Inside our glider's dry hull a battery beam rolls about the hull's axis. This bulkhead carries its aft bearing and joins the aft bay to the middle bay. We need twelve a year.

Positions are (port, up) in mm from the axis:
- Ball bearing 25 x 37 x 7 on the axis, entering from the front. It takes up to 125 N along the axis when the glider stands on end.
- M5 screws into four bay bars at (±86, ±40), and into four rods at (±68, ±68); each of the eight pulls with 210 N.
- Two M5 threaded rods, screwed in at (0, −41) and (0, −62).
- A cable channel 25 wide, its base 90.5 above the axis, passing through and held by one M3 screw from above.

The hull tube, 207.3 inside, slides over the bulkhead at assembly. Its sealing lands must not be scratched; 4 mm press-in glide buttons, standing 1.2 proud, are in stock. Weight saved here becomes useful ballast elsewhere.

Nearly all the interfaces go straight through the plate, so this is a laser-cut disc of 6061 with the bearing seat bored afterwards. Seven holes enter from the edge and are drilled: six for the glide buttons and one for the channel's M3 screw.

The thickness follows from the bearing: 7 mm of seat and a 3 mm shoulder make 10 mm. The seat is 36.98 mm for a press fit, with a lead-in, and a 33 mm hole behind it leaves the shoulder under the outer ring only. That shoulder takes the 125 N only while the bow points up. With the bow down the load draws the bearing out of its seat, and the press fit can't be trusted to hold it: the smallest ring, 36.989 mm, is gripped by 0.009 mm, and at 40 °C the aluminium has grown away from the steel by 0.0085 mm. So the outer ring is pressed in with retaining compound, which has to bear less than 0.2 MPa over the seat's 750 mm²; a common grade holds well over 1 MPa on aluminium. A comment at the seat in the model calls for it.

The disc is 203 mm across. Six glide buttons in its rim bring it to 205.4 mm, about 1 mm clear of the tube all round, so plastic touches the lands first. A notch 25.6 mm wide takes the channel, with an M3 thread in its floor.

Five 44 mm windows take out about 200 g. The sixth place, at the bottom, stays solid for the two M5 threads. The other eight screw holes are 5.5 mm. It stays bare, as the hull is dry.

The model, in build123d:

```python
"""Aft bulkhead."""

import math
from build123d import *

SEAT_LEAD = 0.5
DISC_D = 203
BULKHEAD_T = 10
SKID_HOLE = (4, 8)
SKID_ANGLES = range(0, 360, 60)
BAR_Y = 86
BAR_Z = 40
ROD_R = 96
CHANNEL, CHANNEL_Z, CHANNEL_PLAY, CHANNEL_THREAD = (25, 10, 2), 90.5, 0.3, 6  # carries the trunk leads over the battery's sweep
WINDOW_D = 44
WINDOW_R = 58
AFT_WINDOWS = (30, 90, 150, 210, 330)
ROLL_BEARING, ROLL_SHOULDER = (25, 37, 7), 33  # 6805
ROLL_SEAT = ROLL_BEARING[1] - 0.02
TIE_RODS = [(0, -41), (0, -62)]
PITCH = {3: 0.5, 4: 0.7, 5: 0.8, 6: 1, 8: 1.25, 10: 1.5}
CLEAR = {3: 3.4, 4: 4.5, 5: 5.5, 10: 10.5}
UNDER = (Align.CENTER, Align.CENTER, Align.MAX)


def polar(r, angle):
    return r * math.cos(math.radians(angle)), r * math.sin(math.radians(angle))


def circle_of(r, count, start=0):
    return [polar(r, start + 360 * k / count) for k in range(count)]


def corners(a, b, at=(0, 0)):
    return [(at[0] + i * a / 2, at[1] + j * b / 2) for i in (-1, 1) for j in (-1, 1)]


BARS, RODS = corners(2 * BAR_Y, 2 * BAR_Z), circle_of(ROD_R, 4, 45)


def bore(d, depth):
    Cylinder(d / 2, depth, align=UNDER, mode=Mode.SUBTRACT)


def tapped(d, depth):
    """A blind thread, drilled three pitches deeper."""
    bore(d, depth)
    bore(d - PITCH[d], depth + 3 * PITCH[d])


def lead_in(d, flare, depth):
    Cone(d / 2, d / 2 + flare, depth, align=UNDER, mode=Mode.SUBTRACT)


def on_rim(r, angle, z):
    """A place on a round piece, looking outward, with its x along the piece's axis."""
    return Plane((*polar(r, angle), z), (0, 0, 1), (*polar(1, angle), 0)).location


def level(z, points=((0, 0),), flipped=False):
    """Places on the face at height z; flipped for a face that looks down."""
    return Locations(*[Location((a, b, z), (180 * flipped, 0, 0)) for a, b in points])


def skid_holes(thickness):
    with Locations(*[on_rim(DISC_D / 2, angle, thickness / 2) for angle in SKID_ANGLES]):
        bore(*SKID_HOLE)


def bulkhead_shape(windows):
    with BuildSketch() as shape:
        Circle(DISC_D / 2)
        Circle(ROLL_SHOULDER / 2, mode=Mode.SUBTRACT)
        with Locations((0, CHANNEL_Z)):
            Rectangle(CHANNEL[0] + 2 * CHANNEL_PLAY, CHANNEL[0], align=(Align.CENTER, Align.MIN), mode=Mode.SUBTRACT)
        with Locations(*[polar(WINDOW_R, angle) for angle in windows]):
            Circle(WINDOW_D / 2, mode=Mode.SUBTRACT)
    return shape.sketch


def bearing_seat(z, depth, flipped=False):
    with level(z, flipped=flipped):
        bore(ROLL_SEAT, depth)
        lead_in(ROLL_SEAT, SEAT_LEAD, SEAT_LEAD)


def bulkhead_rim():
    skid_holes(BULKHEAD_T)
    with Locations(on_rim(CHANNEL_Z, 90, BULKHEAD_T / 2)):
        tapped(3, CHANNEL_THREAD)


with BuildPart() as bulkhead:
    extrude(bulkhead_shape(AFT_WINDOWS), BULKHEAD_T)
    bearing_seat(BULKHEAD_T, ROLL_BEARING[2])  # press the outer ring in with retaining compound: it holds the beam when the bow points down
    with level(BULKHEAD_T, BARS + RODS):
        bore(CLEAR[5], BULKHEAD_T)
    with level(BULKHEAD_T, TIE_RODS):
        bore(5, BULKHEAD_T)
    bulkhead_rim()

result = bulkhead.part
```
